We need an adjusting needle that throttles air leaving a cylinder's end cushion. All heights are from the cylinder's axis.

The valve hole has a 1.5 mm outlet whose edge, the seat, is at 4.0. Air enters from the side at 5.2. Above is an M3 × 0.35 thread from 5 to 9.4, with a 2.7 mm core. A fixed ring gives a smooth 4.5 mm bore from 10.4 to 14, where a lip with a 3.8 mm hole begins; the lip's top is at 14.8. An O-ring 3 × 1 must seal in that bore at every setting.

A fitter sets it from outside with a 2 mm hexagon key, from shut to about three turns open, and it must not come out under pressure. Allow for 16 bar. Nothing may stand higher than 18.5 when fully open. Quantity: 600 a year.

Fine control comes from a slim cone on a fine thread. The cone grows from 0.5 to 1.8 mm over 1.2 mm of length, so one turn of 0.35 mm changes its diameter at the seat by about 0.38 mm.

It is turned from 303 stainless: the outer post first, then cone, thread and groove in one chucking, so the cone runs true to the thread. The 4.4 mm head carries the O-ring in a 3 mm groove, which leaves 0.75 mm for the 1 mm cord. The ring's friction also holds the setting.

The head's shoulder meets the lip three turns from shut, with the O-ring still in its bore and 2.2 mm of thread engaged. At 16 bar the air pushes with 1.6 × 15.9 mm² = 25 N, which the thread carries. The post is 3.6 mm across, with a broached 2 mm socket, and ends 17.6 mm up when fully open.

CAD program (build123d, mm):

```python
"""Cushion needle."""

import math
from build123d import *

NEEDLE_POST_D = 3.6
NEEDLE_TOP = 17
NEEDLE_HEX, NEEDLE_SOCKET = 2, 2
NEEDLE_M = 3
NEEDLE_D, NEEDLE_HEAD_TO, NEEDLE_SHOULDER = 4.4, 10.8, 13.4  # the head, which carries the O-ring
NEEDLE_GROOVE_D = 3
NEEDLE_GROOVE_Z = 11.4
NEEDLE_GROOVE_W = 1.4
NEEDLE_THREAD_FROM, NEEDLE_THREAD_TO, NEEDLE_RELIEF_D = 9.8, 6.6, 2.5
NEEDLE_STEM_D, NEEDLE_CONE, NEEDLE_TIP_D, NEEDLE_TIP = 1.8, 4.8, 0.5, 3.6  # as set, about a turn and a half open
NEEDLE_GLAND_D = 4.5
UP = (Align.CENTER, Align.CENTER, Align.MIN)
DOWN = (Align.CENTER, Align.CENTER, Align.MAX)
CONE = math.tan(math.radians(31))  # height of a 118 degree drill point over its radius


def section(*points):
    """Half a section through the z axis, from (diameter, z) points."""
    with BuildSketch(Plane.XZ) as sketch:
        with BuildLine():
            Polyline(*[(d / 2, z) for d, z in points], close=True)
        make_face()
    return sketch.sketch


def groove(inner, outer, z, width):
    """A square groove from z upward, between two diameters."""
    revolve(section((inner, z), (outer, z), (outer, z + width), (inner, z + width)), Axis.Z, mode=Mode.SUBTRACT)


def well(d, depth):
    """A flat-bottomed hole down from the current locations."""
    Cylinder(d / 2, depth, align=DOWN, mode=Mode.SUBTRACT)


def drilled(d, depth):
    """A hole that ends in the drill's point."""
    well(d, depth)
    with Locations(Location((0, 0, -depth), (180, 0, 0))):
        Cone(d / 2, 0, d / 2 * CONE, align=UP, mode=Mode.SUBTRACT)


def hex_socket(z, across, depth):
    """A broached socket down from z, over a pilot hole with chip room."""
    with Locations((0, 0, z)):
        drilled(across + 0.05, depth + 0.5)
    with BuildSketch(Plane.XY.offset(z)) as hexagon:
        RegularPolygon(across / 2, 6, major_radius=False)
    extrude(hexagon.sketch, amount=-depth, mode=Mode.SUBTRACT)


NEEDLE_OUTLINE = [(NEEDLE_TIP_D, NEEDLE_TIP), (NEEDLE_STEM_D, NEEDLE_CONE), (NEEDLE_STEM_D, NEEDLE_THREAD_TO), (NEEDLE_RELIEF_D, NEEDLE_THREAD_TO),
                  (NEEDLE_M, NEEDLE_THREAD_TO + 0.25), (NEEDLE_M, NEEDLE_HEAD_TO), (NEEDLE_D - 0.4, NEEDLE_HEAD_TO), (NEEDLE_D, NEEDLE_HEAD_TO + 0.2), (NEEDLE_D, NEEDLE_SHOULDER)]

with BuildPart() as needle:
    revolve(section((0, NEEDLE_TIP), *NEEDLE_OUTLINE, (NEEDLE_POST_D, NEEDLE_SHOULDER), (NEEDLE_POST_D, NEEDLE_TOP), (0, NEEDLE_TOP)), Axis.Z)
    chamfer(needle.edges().filter_by(GeomType.CIRCLE).sort_by(Axis.Z)[-1], 0.3)
    groove(NEEDLE_RELIEF_D, NEEDLE_D, NEEDLE_THREAD_FROM, NEEDLE_HEAD_TO - NEEDLE_THREAD_FROM)
    groove(NEEDLE_GROOVE_D, NEEDLE_GLAND_D, NEEDLE_GROOVE_Z, NEEDLE_GROOVE_W)
    hex_socket(NEEDLE_TOP, NEEDLE_HEX, NEEDLE_SOCKET)

result = needle.part
```
